- The small gear on the motor of an underwater thruster. It drives a hardened spur gear of 55 teeth, module 0.7, 20°, in a ratio of 1 to 3.24.
- Datum: the motor's face, forward positive. Its shaft is 6 mm across and 16 long, with a flat 2.5 mm from the centre.
- The large gear's teeth lie from 9 to 16 mm. The shafts are 25.2 mm apart.
- The motor's pilot reaches to 1.5 mm. From there to 8 mm the part runs in a hole of 16 mm diameter. A flat wall stands at 17 mm.
- Torque: 1.15 N m steady, 2 N m peak, both ways, at 2910 rpm.
- Soft grease, no water.
- 20 a year.

The ratio asks for 17 teeth, about the fewest that 20° teeth allow without undercut. The pitch circle is then 11.9 mm, and the teeth carry 1150 / 5.95 = 193 N. Over the gear's 7 mm face that bends them at about 130 MPa, and 230 at the peak. With reversing load in soft grease I want a hard flank on a tough core: 16MnCr5, hobbed, case-hardened and ground.

The teeth are 8 mm wide, so they cover the large gear by 0.5 mm at each end even if it sits a little off.

Toward the motor is a hub, 10 mm across and 6 long, for an M3 set screw on the shaft's flat. Its diameter lies just under the tooth roots at 10.15 mm, so the hob runs out freely. It ends 1 mm short of the pilot.

The bore is 6.03 mm, which leaves a film for retaining compound. That shares the torque with the screw.

The model, in CadQuery:

```python
"""Pinion. z = 0 is the rear end of the teeth, 8.5 mm ahead of the motor's face; z points forward."""

import math
import cadquery as cq

module = 0.7
pinion_teeth = 17
backlash = 0.06
motor_shaft_d = 6
pinion_w = 8
pinion_hub_d = 10
pinion_hub_l = 6


def polar(r, angle):
    return r * math.cos(math.radians(angle)), r * math.sin(math.radians(angle))


def gear_section(teeth):
    """Involute teeth at 20 degrees, the first on +X."""
    pitch_r = module * teeth / 2
    base_r, tip_r, root_r = pitch_r * math.cos(math.radians(20)), pitch_r + module, pitch_r - 1.25 * module
    involute = lambda r: math.degrees(math.tan(math.acos(min(base_r / r, 1))) - math.acos(min(base_r / r, 1)))
    half = lambda r: 90 / teeth - math.degrees(backlash / 2 / pitch_r) + involute(pitch_r) - involute(r)
    low_r = max(base_r, root_r)
    mid_r = (low_r + tip_r) / 2
    sketch = cq.Workplane("XY").moveTo(*polar(root_r, -half(root_r)))
    for k in range(teeth):
        middle = 360 * k / teeth
        if low_r > root_r:
            sketch = sketch.lineTo(*polar(low_r, middle - half(low_r)))
        sketch = (
            sketch
            .threePointArc(polar(mid_r, middle - half(mid_r)), polar(tip_r, middle - half(tip_r)))
            .threePointArc(polar(tip_r, middle), polar(tip_r, middle + half(tip_r)))
            .threePointArc(polar(mid_r, middle + half(mid_r)), polar(low_r, middle + half(low_r)))
        )
        if low_r > root_r:
            sketch = sketch.lineTo(*polar(root_r, middle + half(root_r)))
        sketch = sketch.threePointArc(
            polar(root_r, middle + 180 / teeth), polar(root_r, middle + 360 / teeth - half(root_r))
        )
    return sketch.close()


pinion_bore = motor_shaft_d + 0.03

set_screw_hole = (
    cq.Workplane("YZ", origin=(0, 0, -pinion_hub_l / 2))
    .circle(3 / 2)
    .extrude(pinion_hub_d / 2)
)

pinion = (
    gear_section(pinion_teeth)
    .extrude(pinion_w)
    .faces("<Z").workplane()
    .circle(pinion_hub_d / 2)
    .extrude(pinion_hub_l)
    .faces(">Z").workplane()
    .hole(pinion_bore)
    .cut(set_screw_hole)
)

result = pinion
```
